A pick-and-place gripper lifts hot moulded covers by vacuum. This is the part that touches them, and the one that wears; 20,000 are needed a year.

Its mount is a hollow metal stem pointing down from a flat stop face 7 mm across. Measured down from that face:

- shank 5.3 mm in diameter, to 3.8 mm;
- head 6.5 mm in diameter with a flat back, from 3.8 to 4.4 mm;
- taper to 4.4 mm in diameter at the tip, 6.4 mm down.

Requirements:

- push on and pull off by hand, airtight without glue, and stay on at 6.7 N;
- 7 mm of stroke and 12° of tilt to any side, springing back when vented;
- 2.3 N of lift at -0.6 bar, fully drawn in;
- seal within a smooth spot 22 mm across, landing up to 1.5 mm off centre;
- surfaces from -20 to 180 °C, dry;
- at most 23 mm from stop face to sealing edge.

Covers at 180 °C rule out nitrile, and -20 °C counts against fluoro rubber, so the cup is silicone of 50 Shore A, compression moulded.

One full fold above a flared lip gives the stroke within 19.2 mm of height. The neck's lower face is 9.8 mm above the lip; three closed walls of 0.7, 0.7 and up to 1.0 mm leave 7.4 mm.

The 16.4 mm lip flattens to 18.3 mm at most, so on a level cover it stays on the spot when 1.5 mm off centre. On a 12° slope it also swings some 2 mm sideways, uphill, and may miss: its edge can then lie 12.9 mm from the spot's centre, 1.9 mm too far. On such covers the robot must aim 2 mm downhill of the centre, and on gentler slopes proportionally less; where the slope isn't known beforehand, the spot must be 26 mm across. The lip's wall thins to 0.5 mm at the edge to follow the cover.

A 4.5 mm collar, 3.8 mm long, stretches 18% over the shank and seals. The pocket behind it takes the head, whose flat back carries the pull.

One core forms the whole inside, so no parting line crosses the sealing face. The 8.4 mm waist must stretch 86% to strip off it, which this silicone allows. Lift, stroke, tilt and pull-off remain to be tested.

CAD program (build123d, mm):

```python
"""Bellows cup. The lip seals on z = 0; the top, at z = CUP_H, meets the mount's stop face, and depths count down from there."""

from math import cos, radians, sin, tan
from build123d import *

CUP_H = 19.2
LIP_D = 16.4
LIP_ANGLE = 36
WAIST_D = 9.8  # under the fold
WAIST_R = 0.5
LOWER_ANGLE = 37
FOLD_D = 17
FOLD_R = 1.2
UPPER_ANGLE = 49
NECK_D = 10.2
SWELL_D = 10.9
SWELL_DEPTH = 3
SWELL_END = 7.4
TOP_D = 10.7
TOP_R = 0.3
BLEND_R = 0.5
WALL = 0.7  # at the waist and the fold
LIP_WALL = 0.5  # the lip thins toward its edge
NECK_DEPTH = 9.4  # lower face of the thick neck, on which the folds close
CHAMBER_D = 9.6  # the upper cone thickens toward the neck and steadies the load
COLLAR_D = 4.5  # stretches over the shank and seals there
COLLAR_L = 3.8  # and the shank's length
MOUTH = 0.3  # lead-in for the stem
POCKET_D = 5.3  # takes the stem's head
POCKET_DEPTH = 6.6
RIB_DEPTH = 7.1  # lower side of the ring that closes the pocket
PASSAGE_D = 5
SEAL = (LIP_D / 2 - LIP_WALL * sin(radians(LIP_ANGLE)), 0)
LIP_EDGE = (LIP_D / 2, LIP_WALL * cos(radians(LIP_ANGLE)))
WAIST_X = WAIST_D / 2 + WAIST_R
WAIST_Z = LIP_EDGE[1] + (LIP_D / 2 - WAIST_X) * tan(radians(LIP_ANGLE)) + WAIST_R / cos(radians(LIP_ANGLE))
FOLD_X = FOLD_D / 2 - FOLD_R
FOLD_Z = WAIST_Z + (FOLD_X - WAIST_X) * tan(radians(LOWER_ANGLE)) + (WAIST_R + FOLD_R) / cos(radians(LOWER_ANGLE))
ROOT_Z = FOLD_Z + (FOLD_X - NECK_D / 2) * tan(radians(UPPER_ANGLE)) + FOLD_R / cos(radians(UPPER_ANGLE))
CEILING_Z = CUP_H - NECK_DEPTH


def bend_points(x, z, radius, angles):
    """Points on an arc about (x, z), at angles from the outward radial."""
    return [(x + radius * cos(radians(a)), z + radius * sin(radians(a))) for a in angles]


def bends(depth):
    """Start, middle and end of the waist's arc and of the fold's, at a depth under the outer skin."""
    return (bend_points(WAIST_X, WAIST_Z, WAIST_R + depth, (270 - LIP_ANGLE, 180, 90 + LOWER_ANGLE)),
            bend_points(FOLD_X, FOLD_Z, FOLD_R - depth, (LOWER_ANGLE - 90, 0, 90 - UPPER_ANGLE)))


def corners(sketch, *points):
    """The sketch's vertices at these points."""
    return [sketch.vertices().sort_by_distance(point)[0] for point in points]


def cup_skin():
    """Half section of all that the cup's outside encloses."""
    waist, fold = bends(0)
    root, rim = (NECK_D / 2, ROOT_Z), (TOP_D / 2, CUP_H)
    slim, swell = (NECK_D / 2, CUP_H - SWELL_END), (SWELL_D / 2, CUP_H - SWELL_DEPTH)
    turn = ((slim[0] + swell[0]) / 2, (slim[1] + swell[1]) / 2)
    with BuildSketch(Plane.XZ) as skin:
        with BuildLine():
            Polyline(rim, (0, CUP_H), (0, 0), SEAL, LIP_EDGE, waist[0])
            ThreePointArc(*waist)
            Line(waist[2], fold[0])
            ThreePointArc(*fold)
            Polyline(fold[2], root, slim)
            TangentArc(slim, turn, tangent=(0, 1))
            TangentArc(swell, turn, tangent=(0, -1))
            TangentArc(swell, rim, tangent=(0, 1))
        make_face()
        fillet(corners(skin, root), BLEND_R)
        fillet(corners(skin, rim), TOP_R)
    return skin.sketch


def cup_room():
    """Half section of the air way: lip, waist, fold chamber, passage, pocket and collar."""
    waist, fold = bends(WALL)
    chamber, passage = (CHAMBER_D / 2, CEILING_Z), (PASSAGE_D / 2, CEILING_Z)
    with BuildSketch(Plane.XZ) as room:
        with BuildLine():
            Polyline((0, CUP_H), (0, 0), SEAL, waist[0])
            ThreePointArc(*waist)
            Line(waist[2], fold[0])
            ThreePointArc(*fold)
            Polyline(fold[2], chamber, passage, (PASSAGE_D / 2, CUP_H - RIB_DEPTH),
                     (COLLAR_D / 2, CUP_H - RIB_DEPTH), (COLLAR_D / 2, CUP_H - POCKET_DEPTH),
                     (POCKET_D / 2, CUP_H - COLLAR_L), (COLLAR_D / 2, CUP_H - COLLAR_L),
                     (COLLAR_D / 2, CUP_H - MOUTH), (COLLAR_D / 2 + MOUTH, CUP_H), (0, CUP_H))
        make_face()
        fillet(corners(room, chamber, passage), BLEND_R)
    return room.sketch


with BuildPart() as cup:
    revolve(cup_skin(), axis=Axis.Z)
    revolve(cup_room(), axis=Axis.Z, mode=Mode.SUBTRACT)

result = cup.part
```
